The gripper's cable runs through a robot's hand beam, inside a thin plastic conduit. Please design the bush that holds the conduit at each end of the beam.

The beam is a tube, 15.875 mm outside and 13.875 mm inside. It sits in 16 mm sockets that are open at both ends. Each end of the tube lies 1 mm short of its socket's far mouth, and that millimetre is yours to use. Screws and pins up to 3 mm thick cross the tube through its centre, all in the same direction, the nearest 11 mm from the end. The conduit, 4 mm outside and 3 mm inside, must therefore run 3.8 mm off centre.

The cable is 2.5 mm thick. It slides and bends at the bush whenever the wrist moves, so it must meet no sharp edge. The conduit must not wander out. Loads are only the cable's drag. Two per arm, 100 a year.

With a hundred pieces a year, hardly any load and an off-centre hole, this is a small print in PA12 powder.

The body is 13.5 mm across, which leaves 0.19 mm all round for the bond in the tube. It is 6 mm long and so ends well before the first pin at 11 mm. A flange of 15.4 mm, 1 mm thick, stops on the tube's end and lies flush with the socket's mouth.

The conduit sits 3.8 mm off centre in a 4.4 mm hole, 5 mm deep from the inner end. There it passes a 3 mm pin with 0.3 mm to spare, provided that the bush is bonded with this hole square to the pins. Setting it by eye against the tube's pin holes will do: 10° off costs 0.06 mm. Beyond this seat the hole narrows to 3.4 mm, which passes the cable but stops the conduit. Its outer mouth widens to 4.4 mm, so the sliding cable bends over a bevel. The cable also rubs on the conduit's end: 2 mm inside the mouth, it stands 0.2 mm into the 3.4 mm hole, or 0.4 mm when the conduit lies to one side. Cut square, it is a sharp edge, and the bush alone leaves it there. Before the conduit is fitted, its bore must therefore be bevelled by 0.3 mm at both ends, so that the cable bends over a bevel there too. Of the conduit's 0.5 mm wall, this leaves 0.2 mm to stop on the bush's step.

The part in FreeCAD (millimetres):

```python
"""Cable bush."""

import FreeCAD as App
import Part
from FreeCAD import Vector

Z = Vector(0, 0, 1)
BREAK = 0.4

BUSH_D, BUSH_FLANGE_D, BUSH_FLANGE_T, BUSH_L = 13.5, 15.4, 1, 6
CONDUIT_BORE, CONDUIT_D, CONDUIT_Z, CONDUIT_SEAT, CONDUIT_PLAY = 3, 4, 3.8, 5, 0.4  # it leads the gripper's cable past the screws and pins that cross the hand beam


def half_section(*corners):
    """The section of a turned piece, from corners (r, z)."""
    points = [Vector(r, 0, z) for r, z in corners]
    return Part.Face(Part.makePolygon(points + points[:1]))


def make_cable_bush():
    """Holds the conduit in an end of the hand beam; z = 0 is the tube's end."""
    bush = half_section(
        (0, -BUSH_FLANGE_T),
        (BUSH_FLANGE_D / 2, -BUSH_FLANGE_T),
        (BUSH_FLANGE_D / 2, 0),
        (BUSH_D / 2, 0),
        (BUSH_D / 2, BUSH_L - BREAK),
        (BUSH_D / 2 - BREAK, BUSH_L),
        (0, BUSH_L),
    ).revolve(Vector(0, 0, 0), Z, 360)

    way_d = CONDUIT_BORE + CONDUIT_PLAY
    seat_d = CONDUIT_D + CONDUIT_PLAY
    mouth = Vector(CONDUIT_Z, 0, -BUSH_FLANGE_T)

    cable_way = Part.makeCylinder(way_d / 2, BUSH_FLANGE_T + BUSH_L, mouth, Z)
    sink = Part.makeCone(seat_d / 2, way_d / 2, (seat_d - way_d) / 2, mouth, Z)
    conduit_seat = Part.makeCylinder(seat_d / 2, CONDUIT_SEAT, Vector(CONDUIT_Z, 0, BUSH_L - CONDUIT_SEAT), Z)

    return bush.cut(cable_way).cut(sink).cut(conduit_seat)


result = make_cable_bush()
Part.show(result)
```
